The carriage of a laboratory pump must stop at the end of its stroke. It pushes this part, which passes through the wall of an aluminium block and works a small switch behind it.

- Datum: the wall's outer face. The wall is 3 mm thick, with a reamed hole of 3.1 mm whose outer mouth is chamfered to 3.7 mm.
- The switch's button lies on the hole's axis, its tip 4.2 mm behind the datum at rest. It opens after 0.6 to 1 mm, and is ruined at 2.1 mm.
- The carriage's striker is 4 mm across, on the same axis. It must meet the part 10 mm in front of the datum.
- If the switch fails, the drive pushes with up to 240 N, and the switch must survive.
- The button's spring returns the part, which must not fall out.
- Occasional splashes of saline.
- 800 a year.

At rest the pin reaches from the button, 4.2 mm behind the face, to 10 mm in front of it: 14.2 mm in all. A 3 mm shank slides in the 3.1 mm hole.

The switch needs up to 1 mm and dies at 2.1, so the pin must stop in between. A collar of 4.5 mm stands 1.5 mm off the wall and lands on it. Outside the hole's chamfer it bears on 5.15 mm², so 240 N makes 47 MPa, which the aluminium stands.

Behind the wall a groove of 1.9 mm takes an E-clip, which keeps the pin from falling out. The collar is too large for the hole, so the pin goes in from outside and the clip follows.

All of it is round, so it is turned from bar. Stainless steel 303 cuts cleanly at this size and needs no coating that could rub off in the hole. The striker's end has a 0.5 mm chamfer.

The model, in build123d:

```python
"""Trip pin. From z = 0: the end on the switch, groove, shank, stop collar, the end that the striker meets.

At rest the wall's outer face lies at z = 4.2.
"""

from build123d import *

EDGE = 0.3
SWITCH_POCKET = (3, 16.5, 12.5, 27.5)
SWITCH_TRAVEL = 1.5
DOWEL_D = 3
TRIP_OUT, TRIP_COLLAR, TRIP_TAIL = 10, (4.5, 1), 1.2             # the collar meets the block, and spares the switch
DOWEL_CLIP = (1.9, 4.5, 0.5)
ON_BASE = (Align.CENTER, Align.CENTER, Align.MIN)


def shaft(*steps, ends=(EDGE, EDGE)):
    """Lengths of (diameter, length) one after the other from z = 0, both ends chamfered."""
    with BuildPart() as part:
        z = 0
        for d, length in steps:
            with Locations((0, 0, z)):
                Cylinder(d / 2, length, align=ON_BASE)
            z += length
        for end, size in zip((0, -1), ends):
            if size:
                chamfer(part.edges().filter_by(GeomType.CIRCLE).group_by(Axis.Z)[end], size)
    return part.part


def clip_end(d, tail, clip):
    """The steps of a shaft's end with the groove for an E-clip."""
    groove, _, thick = clip
    return [(d, tail - thick - 0.05), (groove, thick + 0.05)]


TRIP_STEPS = [*clip_end(DOWEL_D, TRIP_TAIL, DOWEL_CLIP), (DOWEL_D, SWITCH_POCKET[0] + SWITCH_TRAVEL), TRIP_COLLAR,
              (DOWEL_D, TRIP_OUT - SWITCH_TRAVEL - TRIP_COLLAR[1])]

result = shaft(*TRIP_STEPS, ends=(0.2, 0.5))
```
